- Closes the back of a heated wafer table and carries its stem. 200 a year.
- Datum: centre of the joint face, heights away from the wafer, angles anticlockwise seen from the back.
- Table: brazed at height 0, 358 across.
- Heating tube, 8.5 diameter: centre line 2 below the joint. Its two legs bend up at radius 16 to axes 6.5 from centre, at -20° and 160°. In plan, from the bend of the -20° leg, it heads toward 55°: 36 straight, 180° right at radius 16, 132.1 straight, 134.4° left at radius 16, 16 straight, 127.8° left at radius 110, 16 straight, 180° right at radius 21, 16 straight, 314.4° right at radius 152; then the same steps in reverse order to the other leg, which it leaves toward 85°.
- Stem: 53 outside, bore 49 for 6 deep, end face at 21.3, on a 0.3 weld ring.
- Two 3 mm probes: 7.5 from centre, at 70° and 250°, pushed in blind down the stem.
- Three pin guides: radius 95, at 60°, 180°, 300°; shank 7.9, flange 19.4 x 3 seated at height 5, kept by DIN 472 20 x 1 rings.
- Six locating holes, 5 x 8 deep, radius 167.5, every 60° from 0°.
- 400 °C; vacuum and plasma outside, 1 bar in the stem.

It must braze to the table, weld to the stem and take a hard anodised coat, so it is milled from 6061 plate.

The plate is 13 mm thick, which leaves 5 mm under the guide seats and locating holes. At the centre a boss of the stem's own 53 mm diameter rises 8 mm from a 6 mm root radius, so the weld sits clear of the plate. A 48.9 x 4 mm register centres the stem.

The boss also covers the legs' bends. They need slots 9 mm wide and 14 deep, 1 mm more than the plate's thickness, and 4.5 mm of metal remains between slot and root radius to keep air in. A shallow groove, 2.2 mm deep, presses on the crown of the heating tube.

Each 3.2 mm probe hole opens in an 8.5 mm countersink, which catches a tip that comes down the stem unseen. The guide seats are 20 mm bores with a groove for the retaining ring.

CAD program (CadQuery, mm):

```python
"""Back plate."""

from math import asin, atan, cos, degrees, hypot, radians, sin, sqrt
import cadquery as cq

PLATEN_D = 360
PLATEN_BACK_D = 357
PLATEN_T = 41
BACK_EDGE_R = 5
LIFT_HOLES = 3
LIFT_PCD = 190
LIFT_START = 60
BRAZE_Z = 28  # the brazed joint runs out at the side, where it is turned flush
BRAZE_D = PLATEN_D - (PLATEN_D - PLATEN_BACK_D) * BRAZE_Z / PLATEN_T
BED_D, BED_SINK = 8.4, 2  # the element's middle lies below the joint, so that the platen grips it before the back plate goes on
WELL_D = 3.2
WELL_MOUTH_D = 8.5
PLATE_T = PLATEN_T - BRAZE_Z
RIM_HOLES, RIM_PCD, RIM_HOLE_D, RIM_HOLE_DEPTH = 6, 335, 5, 8  # evenly spaced
BUSH_SEAT_D, BUSH_SEAT_DEPTH = 20, 8
BUSH_HOLE_D, BUSH_HOLE_BREAK = 8, 0.6
FLANGE_T = 3
BUSH_PLAY = 0.2
CLIP_GROOVE_D = 21
CLIP_GROOVE_W = 1.1
BUSH_Z = PLATEN_T - BUSH_SEAT_DEPTH
CLIP_Z = BUSH_Z + FLANGE_T + BUSH_PLAY
ROOT_R, BOSS_H = 6, 8
LEG_HOLE_D = 9
STEM_D = 53
REGISTER_D = 49
REGISTER_L = 4
REGISTER_PLAY = 0.1
LEAD_IN = 0.5
BOSS_TOP_Z = PLATEN_T + BOSS_H + REGISTER_L
BEND_R = 16
CLAMP_L = 16  # straight beside each tight bend
INNER_R, OUTER_R, RING_GAP, LEG_HEADING = 110, 152, 30, 75  # at 400 C the face is even within 4 K under a wafer, and 5 K bare
LEG_X = 6.5
TWIST = -20
PIN_LAP = 10
LAP_CLEAR = 13  # straight each side of the lap where, inside the heating tube, the lead-in rod from the leg is welded to the coil; this lap must not be bent
PIN_FOOT = LAP_CLEAR + PIN_LAP
FOOT_L = PIN_FOOT + LAP_CLEAR
PROBE_Y = 7.5


def shift(x, y, z=0):
    return cq.Location((x, y, z))


def turn(angle):
    return cq.Location((0, 0, 0), (0, 0, 1), angle)


TURNED = turn(TWIST)
LEGS = [TURNED * shift(side * LEG_X, 0) * turn(90 - side * (90 - LEG_HEADING)) for side in (-1, 1)]
PROBES = [TURNED * shift(0, side * PROBE_Y) for side in (-1, 1)]
LIFTS = (LIFT_PCD / 2, LIFT_START, 360, LIFT_HOLES)


def corner(reach, offset):
    """A bend between a ring and a line that crosses it: how far out along the line it lies, and the angle that it takes from the ring."""
    centre = hypot(reach, CLAMP_L)
    return sqrt(centre**2 - offset**2), degrees(asin(offset / centre) + atan(CLAMP_L / reach))


def element_run():
    """From leg bend to leg bend: a hairpin each side of the stem's root, then two rings. Straights are (length, 0), bends (radius, degrees to the left)."""
    heading, clamp, turn_r = radians(LEG_HEADING), (CLAMP_L, 0), (OUTER_R - INNER_R) / 2
    far, onto_inner = corner(INNER_R - BEND_R, LEG_X * sin(heading) + 3 * BEND_R)
    _, off_inner = corner(INNER_R + turn_r, RING_GAP / 2 + turn_r)
    half = [
        (FOOT_L, 0), (BEND_R, -180), (FOOT_L + BEND_R + LEG_X * cos(heading) + far, 0), (BEND_R, 90 + onto_inner), clamp,
        (INNER_R, 270 - LEG_HEADING - onto_inner - off_inner), clamp, (turn_r, -180), clamp,
    ]
    return [*half, (OUTER_R, 2 * off_inner - 360), *half[::-1]]


def element_plan(start):
    """The centre line of the rings."""

    def point(place):
        return place.toTuple()[0][:2]

    at = start
    path = cq.Workplane("XY", origin=(0, 0, -BED_SINK)).moveTo(*point(at))
    for size, angle in element_run():
        if angle:
            left = size if angle > 0 else -size
            centre = at * shift(0, left)
            middle = centre * turn(angle / 2) * shift(0, -left)
            at = centre * turn(angle) * shift(0, -left)
            path = path.threePointArc(point(middle), point(at))
        else:
            at = at * shift(size, 0)
            path = path.lineTo(*point(at))
    return path


bed_start = LEGS[1] * shift(BEND_R, 0, -BED_SINK)
bed = (
    cq.Workplane(cq.Plane(bed_start * cq.Location((0, 0, 0), (0, 1, 0), 90)))
    .circle(BED_D / 2)
    .sweep(element_plan(bed_start), transition="transformed")
)

boss_top = BOSS_TOP_Z - BRAZE_Z
register_r = (REGISTER_D - REGISTER_PLAY) / 2  # centres the stem
plate = (
    cq.Workplane("XZ")
    .polyline([
        (0, 0),
        (BRAZE_D / 2, 0),
        (PLATEN_BACK_D / 2, PLATE_T),
        (STEM_D / 2, PLATE_T),
        (STEM_D / 2, PLATE_T + BOSS_H),
        (register_r, PLATE_T + BOSS_H),
        (register_r, boss_top - LEAD_IN),
        (register_r - LEAD_IN, boss_top),
        (0, boss_top),
    ])
    .close()
    .revolve()
    .edges(cq.selectors.RadiusNthSelector(-2))
    .fillet(BACK_EDGE_R)
    .edges(cq.selectors.BoxSelector((-STEM_D, -STEM_D, PLATE_T - 1), (STEM_D, STEM_D, PLATE_T + 1), boundingbox=True))
    .fillet(ROOT_R)
    .cut(bed)  # crown of the element's bed
)


def level(z):
    return cq.Workplane("XY", origin=(0, 0, z))


plate = (
    plate
    # room for the legs' bends
    .copyWorkplane(level(0))
    .pushPoints([leg * shift(BEND_R / 2, 0) for leg in LEGS])
    .slot2D(BEND_R + LEG_HOLE_D, LEG_HOLE_D)
    .cutBlind(BEND_R - BED_SINK)
    .copyWorkplane(level(boss_top))
    .pushPoints(LEGS)
    .hole(LEG_HOLE_D)
    .copyWorkplane(level(boss_top))
    .pushPoints(PROBES)
    .cskHole(WELL_D, WELL_MOUTH_D, 90)
    .copyWorkplane(level(PLATE_T))
    .polarArray(*LIFTS)
    .hole(BUSH_SEAT_D, BUSH_SEAT_DEPTH)
    .copyWorkplane(level(PLATE_T))
    .polarArray(RIM_PCD / 2, 0, 360, RIM_HOLES)
    .hole(RIM_HOLE_D, RIM_HOLE_DEPTH)
    .copyWorkplane(level(BUSH_Z - BRAZE_Z))
    .polarArray(*LIFTS)
    .cskHole(BUSH_HOLE_D, BUSH_HOLE_D + 2 * BUSH_HOLE_BREAK, 90)
    .copyWorkplane(level(CLIP_Z - BRAZE_Z))
    .polarArray(*LIFTS)
    .circle(CLIP_GROOVE_D / 2)
    .cutBlind(CLIP_GROOVE_W)
)

result = plate
```
